- Closes the steam outlet of a pressure cooker. It sits in a sliding weight, 104 g in all, and lifts when the pressure reaches 80 kPa.
- Datum: the mouth of the steam pipe, a sharp-edged 4 mm bore, facing up.
- Weight: has a 4.0 mm hole on the same axis, 7.75 mm deep, that starts 3.25 mm above the mouth. Round the pin, below that hole, the weight's bore is 8.2 mm.
- The pin must stay in the weight for good, and centre itself on the mouth every time it drops.
- Steam at 117 °C must get away past it in the 8.2 mm bore.
- It drops on the same edge many times a minute while cooking.
- 200,000 a year.

A cone finds the centre of a round edge by itself, so the pin ends in a 90° cone. It meets the 4 mm mouth partway up its slope, so it can settle and still close as the two wear. A mouth worn wider would lower the pressure, though.

The head is 6.5 mm across and 2 mm thick above the cone. In the 8.2 mm bore that leaves 0.85 mm all round for steam. The head's flat back stops against the weight and sets the height. The cone ends in a 1 mm flat.

At this volume the shape suits cold heading from stainless 304 wire: a plain shank and a modest head, without undercuts. The 4 mm shank is knurled to 4.1 mm and pressed into the 4.0 mm hole, so it needs no thread or glue in the steam. It is 7 mm long, 0.75 mm short of the hole's depth, so the head seats first.

The model, in OpenSCAD:

```openscad
// Seal pin, cone down. Z = 0 is the flat back of the head, 3.25 mm above the steam pipe's mouth when the pin is seated.

$fn = 96;

needle_d = 4;
needle_head_d = 6.5;
needle_head_h = 2;
needle_tip_d = 1;
needle_shank = 7;
knurl = 0.1;

r = (needle_d + knurl) / 2;
head = needle_head_d / 2;
tip = -needle_head_h - (needle_head_d - needle_tip_d) / 2;

// A solid about Z from an outline of [radius, height].
module turned(points) {
    rotate_extrude() polygon(points);
}

seal_pin_outline = [
    [0, tip],
    [needle_tip_d / 2, tip],
    [head, -needle_head_h],
    [head, 0],
    [r, 0],
    [r, needle_shank - 0.5],
    [r - 0.3, needle_shank],
    [0, needle_shank],
];

turned(seal_pin_outline);
```
